A plug-in ultrasonic module has to ride on a servo horn that swings 90 degrees each way, and its four signals must reach a ribbon in a different order. Design what joins them. Datum: the swing axis, on top of the horn.

The horn has two arms, 4 wide at the tips, with 1.36 pilot holes 13 apart across the car. The head of its centre screw, 4 across and 1.6 high, stands on top and must stay reachable. The module has four pins in a row at 2.54 pitch, 9.4 ahead of the axis, and plugs into a standard socket strip 2.5 wide. The ribbon ends in a four-way jumper plug for 0.64 square pins at the same pitch.

When the car pushes at a wall, the module passes on 3 N, acting about 20 above the horn. Module and ribbon are pressed on with up to 30 N. Up to 20 g may be added. We make 20,000 cars a year.

Reordering four signals while carrying a module is a job for a circuit board: tracks do the sorting and the laminate is the bracket. It is FR4, 1.6 thick, etched, drilled and routed to 17.5 x 30.

The width follows from the horn. Two 1.7 mm tapping screws, through 2.2 holes 13 apart, have heads reaching 8.1 from the axis, and the board's edge is at 8.75. A 4.5 hole in the middle lets the horn's centre screw sit level with the board's surface and be undone with the board in place.

The socket's four holes lie 9.4 ahead of the axis. Those for the ribbon's pin strip lie 5.5 behind it, so the strip's body stays 2 mm clear of the centre hole.

The weakest section runs through the three screw holes, where 8.6 of width is left. Pressing the module in with 30 N, 9.4 mm from there, gives 282 / 3.7 mm³ = 76 MPa, about a quarter of what FR4 takes.

The part in FreeCAD (millimetres):

```python
"""Adapter."""

import FreeCAD as App
import Part
from FreeCAD import Vector

BOARD_T = 1.6
HOLE_M2 = 2.2
PITCH = 2.54
PIN_HOLE = 1
HORN_HOLES = 13
ADAPTER_W, ADAPTER_L, ADAPTER_CORNER, ADAPTER_HOLE = 17.5, 30, 0.5, 4.5
RANGER_SOCKET_Y, RANGER_HEADER_Y = -9.4, 5.5


def row(ways, pitch=PITCH):
    return [((k - (ways - 1) / 2) * pitch, 0) for k in range(ways)]


def seat(at):
    """Where a soldered part sits on a board whose underside is z = 0."""
    return App.Placement(Vector(*at, BOARD_T), App.Rotation())


ADAPTER_PARTS = {"J1": (seat((0, RANGER_HEADER_Y)), row(4), PIN_HOLE), "J2": (seat((0, RANGER_SOCKET_Y)), row(4), PIN_HOLE)}
ADAPTER_SCREWS = {HOLE_M2: row(2, HORN_HOLES), ADAPTER_HOLE: [(0, 0)]}


def leads_of(part):
    place, leads, _ = part
    return [tuple(place.multVec(Vector(*lead, 0)))[:2] for lead in leads]


def drill_pattern(parts, screws):
    holes = []
    for d, places in [*((part[2], leads_of(part)) for part in parts.values()), *screws.items()]:
        for x, y in places:
            holes.append(Part.makeCylinder(d / 2, BOARD_T + 2, Vector(x, y, -1)))
    return holes


holes = drill_pattern(ADAPTER_PARTS, ADAPTER_SCREWS)

board = Part.makeBox(ADAPTER_W, ADAPTER_L, BOARD_T, Vector(-ADAPTER_W / 2, -ADAPTER_L / 2, 0))
corners = [e for e in board.Edges if e.BoundBox.ZLength > BOARD_T / 2]
board = board.makeFillet(ADAPTER_CORNER, corners)
board = board.cut(holes)

result = board
Part.show(result)
```
